- **Job:** the hinge barrel of a folding walking frame. It joins the front frame to a leg that turns inside it. Heights are from the upper cross tube's centre line.
- **Leg:** 25.4 mm, running in a plastic bush at each end of the barrel. The bushes need a 28 mm bore, true from end to end. Play across the leg is 0.1 mm at the top and 0.3 mm at the foot.
- **Cross tubes:** 25 mm at height 0 and 13 mm at 113 mm below, both welded on.
- **Above:** a collar turns with the leg. Its skirt, 30.8 mm in bore, reaches down to +16 mm; its inner shoulder is at +20.5 mm. A 1.2 mm bush flange and 0.8 mm of end play go under that shoulder.
- **Below:** the leg is free down to 240 mm under the datum.
- **Load:** 1,000 N along the barrel in a fall.
- **Surroundings:** bathrooms and rain.
- **Quantity:** 200,000 a year.

Welding two cross tubes to a thin barrel pulls its bore out of true, so the bore has to be finished afterwards. I start from 30 × 1.2 mm welded tube in S235, saw it to length, weld it, then ream it through to 28 mm. That leaves a 1 mm wall and 91 mm² of end face, so 1,000 N gives 11 MPa.

The length is 175.5 mm. It sets the bushes about 170 mm apart, where 0.4 mm of total play tilts the leg by only 0.14°. A barrel half as long would double that.

The top end stands 6 mm above the upper tube. The collar's skirt covers the last 2.5 mm, or 3.3 mm once the 0.8 mm of end play is taken up, which leaves 2.7 mm for the weld bead. Outside, the barrel is powder coated with the front frame. The bore is plugged for this to keep its size, which leaves it bare steel. Water gets in past the leg and would rust it, so after coating its whole length gets a film of corrosion-protection wax, about 0.02 mm thick, left to dry before the bushes go in. The film takes 0.04 mm off the bore's diameter, but it is soft and gives way where a bush fits tightly.

CAD program (CadQuery, mm):

```python
"""Sleeve, upright, with z = 0 at its foot, 157 mm under the upper cross tube's centre line.

SLEEVE_Z and UPPER_Z are heights above the sole of the leg.
"""

import cadquery as cq

SLEEVE_D, SLEEVE_Z = 30, 489.5
UPPER_D = 25
UPPER_Z = 646.5
SLEEVE_BORE, WELD_LAND = 28, 6  # reamed H7 after welding, waxed after coating; the sleeve's end stands clear of the bead, inside the collar
SLEEVE_TOP = UPPER_Z + UPPER_D / 2 + WELD_LAND
SLEEVE_L = SLEEVE_TOP - SLEEVE_Z
d = SLEEVE_D
bore = SLEEVE_BORE
height = SLEEVE_L

result = cq.Workplane("XY").circle(d / 2).circle(bore / 2).extrude(height)
```
